Design the fixed axle of a two-wheeled drive module, on which both wheels turn freely. All positions are from its middle, the same on both sides.

- Two supports with 25 mm bores, from 84 to 100 mm. The axle must set their spacing, since the chain lines depend on it. An M8 set screw in each support, at 92 mm, bears on the axle from below and keeps it from turning.
- Each wheel runs on two 6204 bearings (bore 20 mm). Their inner rings and a spacer fill 112 to 150 mm.
- A 28 mm washer and an M8 screw at each end clamp those rings.
- Worst load per wheel, jolts included: 900 N upward at 140 mm, with 165 N sideways at the floor, 75 mm below.
- 300 a year, used indoors.

Everything sits on one line and needs close fits, so this is a turned bar with ground seats. The middle is 28 mm and ends at 83.9 mm each side, so its shoulders set the two supports apart with 0.2 mm of play in all. The supports slide onto 24.96 mm seats.

At 112 mm the axle steps down to 20 mm, and that shoulder locates the inner bearing. The end stops at 149.5 mm, half a millimetre short of the rings, so the washer clamps the rings and not the axle. The M8 threads are 19 mm deep.

The weakest section is the 20 mm step: 900 × 28 + 165 × 75 = 37.6 N m, over 785 mm³, gives 48 MPa. Plain steel would carry that. I choose 42CrMo4 because its harder surface resists bruising where rings and supports are fitted and removed.

The part in build123d (millimetres):

```python
"""Axle, drawn upright: z runs along it from its middle."""

from build123d import *

PITCH = {3: 0.5, 4: 0.7, 5: 0.8, 6: 1, 8: 1.25, 10: 1.5}  # ISO metric coarse
TRACK = 280
AXLE_D = 25
AXLE_MIDDLE = 28
JOURNAL_D = 20
WHEEL_BEARING_Z = (-28, -4)
SHOULDER_X, AXLE_END = TRACK / 2 + WHEEL_BEARING_Z[0], TRACK / 2 + 9.5
SEAT_X = 92
SEAT_T = 16
AXLE_COLLAR = SEAT_X - SEAT_T / 2 - 0.1  # shoulders between the seats set both chain lines
HIGH = (Align.CENTER, Align.CENTER, Align.MAX)
UP = (0, 0, 1)
DOWN = (0, 0, -1)


def facing(x, y, z, way=UP):
    """A place whose z axis points along way."""
    return Plane((x, y, z), z_dir=way).location


def turned(outside, inside=()):
    """Half section of a round piece from its (diameter, z) rows."""
    inside = inside or [(0, outside[0][1]), (0, outside[-1][1])]
    with BuildSketch(Plane.XZ) as section:
        Polygon(*[(d / 2, z) for d, z in [*outside, *inside[::-1]]], align=None)
    return section.sketch


def holes(places, d, depth):
    """Holes that start at the places and run against their z axes."""
    with Locations(*places):
        Cylinder(d / 2, depth, align=HIGH, mode=Mode.SUBTRACT)


def core_depth(d, depth):
    return depth + 3 * PITCH[d]


def tapped(places, d, depth):
    """Blind threads, drilled three pitches deeper."""
    holes(places, d, depth)
    holes(places, d - PITCH[d], core_depth(d, depth))


END_THREAD = 19
AXLE_HALF = [(AXLE_MIDDLE, AXLE_COLLAR), (AXLE_D - 0.04, AXLE_COLLAR), (AXLE_D - 0.04, SHOULDER_X - 0.5), (AXLE_D - 1, SHOULDER_X), (JOURNAL_D, SHOULDER_X), (JOURNAL_D, AXLE_END - 1), (JOURNAL_D - 2, AXLE_END)]

with BuildPart() as part:
    revolve(turned([(d, -z) for d, z in AXLE_HALF[::-1]] + AXLE_HALF), Axis.Z)
    tapped([facing(0, 0, AXLE_END), facing(0, 0, -AXLE_END, DOWN)], 8, END_THREAD)

result = part.part
```
